- Supports the left of a tilting camera head and limits its swing, so that the unpowered head never falls on the vehicle.
- Datum: tilt axis, at the mast's mid-plane. Left and right are as seen from in front of the vehicle.
- Pivot: a 4.94 mm journal from 25.5 to 28.1 left.
- Stop: a fixed pin, 4.2 across, 12.5 behind the axis, reaching 28.5 left. The head must stop at 26° back and 91° forward from upright.
- Head: flat underside 71 above the axis, with M3 threads 15 left, 6 ahead and 6 behind.
- Another leg fills the space from 5 left of the mid-plane to the right.
- Turntable surface: 14.5 below the axis.
- Head about 0.6 kg, 100 above the axis. Damp, grit.
- Build rate 100 a year.

Resting level, the head puts 0.6 x 9.81 x 0.10 = 0.59 N m on the stop. At 12.5 mm radius that is 47 N, which a sheet edge can take. So the leg itself is the stop, and no extra piece is needed.

That is the load at rest. A head that falls freely from upright brings 0.59 J to the stop. If the stop gives 0.5 mm, the mean force is 0.59 / 0.0005 = 1200 N. The heel covers about 3 mm of the pin, so its 2 mm edge then bears about 200 MPa, which is roughly the yield of 5052-H32, and it may dent. The pin takes the same blow about 2.5 mm from its root, and may bend before the heel dents. Let the head fall unpowered from upright on a first piece, and look for a dent and a bent pin before the batch is cut.

An arc 4.6 mm wide is cut round the rear and underside of the foot, for the pin to pass. Its upper end meets the pin at 26° back. The round foot, 12 mm in radius, is too small to offer a shoulder at the other end, so a heel reaches 13.7 mm from the axis and meets the pin at 91° forward. It clears the turntable by 0.8 mm.

The forward stop keeps the head off the vehicle only while the turntable faces ahead. With the turntable well aside, an unpowered head that tips forward falls on a front tyre before it reaches the stop. The leg can't mend this, since the head must be able to lie level ahead. The controller's designer is therefore asked for this limit: the turntable may stand aside only while the mast leans at least 10° back from plumb. Before the mast comes further forward, the turntable is set straight ahead, and it is held there. At present it is held only beyond 32° forward of upright.

Plumb itself would be too late. The head's centre of mass lies about 10 ahead of the axis and 100 above it, and atan(10 / 100) = 6°, so a head whose mast leans less than 6° back still falls forward. The other 4° are margin. The lean counts from plumb, not from upright, since a side slope can tip a mast that leans a little back. The mast is driven no more than 25° back, so on a side slope of over 15° the turntable can't turn fully downhill.

Facing ahead isn't enough if the camera on the head's right, which tilts by itself, looks lower than the rest of the head. At its lowest, 20° down, its lamp strikes the vehicle's nose just before the mast reaches the forward stop. The leg can't mend this, for the same reason. The controller's designer is therefore asked to let that camera look lower than the head only while the mast leans at least 10° back from plumb. At present it is kept from doing so only beyond 82° forward of upright.

The rear stop has a gap too, since the vehicle is hinged in the middle. When it is folded so that its front rises, and the turntable is turned well to the right, an unpowered head that falls back strikes the hood before it reaches the stop. The leg can't mend this either, since the head must be able to swing 26° back. The controller's designer is therefore also asked to have the turntable held straight ahead while the vehicle is folded that way. The head then clears the hood.

The pivot hole is reamed to 5 mm after painting, since paint would close its 0.06 mm of play on the journal. The rest is 2 mm 5052-H32, 24 mm wide, with one bend and a shelf with two 3.4 mm holes under the head.

The part in CadQuery (millimetres):

```python
"""Idle leg."""

from math import cos, radians, sin
import cadquery as cq

M3_CLEAR = 3.4
PRESS_M3 = 4.2
STOP_PLAY = 0.2
MAST_HALF = 27.5
MAST_R = 12
MAST_TOP = 71
MAST_T = 2
MAST_PIVOT_D = 5
MAST_STOPS = (-26, 91)
MAST_STOP_R = 12.5
HEAD_SCREWS, MAST_JOINT_X = [(x, y) for x in (-15, 4) for y in (-6, 6)], -5.5


def stop_slot(plane, radius, start, end, d, depth):
    """The arc in which a pin of diameter d runs from one angle to the other."""
    short = STOP_PLAY / radius
    a, b = radians(start) + short, radians(end) - short
    inner, outer = radius - d / 2 - STOP_PLAY, radius + d / 2 + STOP_PLAY

    def at(r, angle):
        return r * cos(angle), r * sin(angle)

    return (
        plane.moveTo(*at(outer, a))
        .threePointArc(at(outer, (a + b) / 2), at(outer, b))
        .tangentArcPoint(at(inner, b), relative=False)
        .threePointArc(at(inner, (a + b) / 2), at(inner, a))
        .tangentArcPoint(at(outer, a), relative=False)
        .close()
        .extrude(depth)
    )


def mast_leg():
    """A leg with a round foot."""
    x, end = -MAST_HALF, MAST_JOINT_X - 0.5
    sheet = (
        cq.Workplane("XZ")
        .polyline([
            (x, 0),
            (x + MAST_T, 0),
            (x + MAST_T, MAST_TOP - MAST_T),
            (end, MAST_TOP - MAST_T),
            (end, MAST_TOP),
            (x, MAST_TOP),
        ])
        .close()
        .extrude(MAST_R, both=True)
        .edges(cq.selectors.NearestToPointSelector((x, 0, MAST_TOP)))
        .fillet(2 * MAST_T)
        .edges(cq.selectors.NearestToPointSelector((x + MAST_T, 0, MAST_TOP - MAST_T)))
        .fillet(MAST_T)
    )
    foot = (
        cq.Workplane("YZ", origin=(x, 0, 0))
        .moveTo(-MAST_R, 0)
        .threePointArc((0, -MAST_R), (MAST_R, 0))
        .close()
        .extrude(MAST_T)
    )
    screws = (
        cq.Workplane("XY", origin=(0, 0, MAST_TOP - MAST_T))
        .pushPoints(HEAD_SCREWS)
        .circle(M3_CLEAR / 2)
        .extrude(MAST_T)
    )
    return sheet.union(foot).cut(screws)


side = cq.Workplane("YZ", origin=(-MAST_HALF, 0, 0))

# the heel meets the stop when the mast lies level
heel = (
    side.polyline([(0, -9), (0, -13.9), (-5, -12.9), (-9.5, -7.3)])
    .close()
    .extrude(MAST_T)
    .edges(cq.selectors.NearestToPointSelector((MAST_T / 2 - MAST_HALF, -5, -12.9)))
    .fillet(3)
)

leg = (
    mast_leg()
    .cut(side.circle(MAST_PIVOT_D / 2).extrude(MAST_T))
    .union(heel)
    .cut(stop_slot(side, MAST_STOP_R, -MAST_STOPS[1], -MAST_STOPS[0], PRESS_M3, MAST_T))
)

result = leg
```
